Design the fixed shaft on which two idler gears of a bevel differential turn. The gears only rock slowly, up to 20 degrees each way, in a closed body with little grease.

Measured from the shaft's middle: each gear has a composite bush, bore 10 mm, from 17 to 37 mm. The frame's two walls reach from 43 to 55 mm on each side, with 10 mm seats reamed in line. The shaft has to go in from one side, through walls and gears, when everything else is in place, and must come out again for service.

In the worst case each gear pushes square to the shaft with 1.9 kN, 17 mm from the middle, the two in opposite directions. Five a year.

The opposite pushes give reactions of 1.9 kN × 34/86 = 0.75 kN at the walls. Over 26 mm that is 19.5 N m at the gear, and about 200 MPa in a 10 mm shaft. 42CrMo4 bears this with ample reserve. It also hardens, which the bushes need: they run on the shaft itself, so it is hardened there and ground.

The diameter is 9.97 mm over the whole length, so it slides through both seats and both bushes. A head of 14 × 2 mm stops it at one wall. At the other a groove, 9.6 mm in diameter and 1.1 mm wide, starts exactly at the wall's face for a standard circlip. Turning makes all of it in bar stock, supported by the tailstock because the shaft is 115.5 mm long.

The model, in CadQuery:

```python
"""Idler shaft."""

import cadquery as cq

IDLER_D = 10
IDLER_OUT = 55

IDLER_JOURNAL = (IDLER_D - 0.03) / 2


def idler_shaft_profile(r=IDLER_JOURNAL):
    """With a head, and a groove for DIN 471."""
    return [
        (0, -IDLER_OUT - 2),
        (7, -IDLER_OUT - 2),
        (7, -IDLER_OUT),
        (r, -IDLER_OUT),
        (r, IDLER_OUT),
        (4.8, IDLER_OUT),
        (4.8, IDLER_OUT + 1.1),
        (r, IDLER_OUT + 1.1),
        (r, IDLER_OUT + 3.5),
        (0, IDLER_OUT + 3.5),
    ]


profile = idler_shaft_profile()

result = (
    cq.Workplane("XZ")
    .polyline(profile)
    .close()
    .revolve(360, (0, 0, 0), (0, 1, 0))
    .faces("<Z or >Z")
    .edges()
    .chamfer(0.5)
)
```
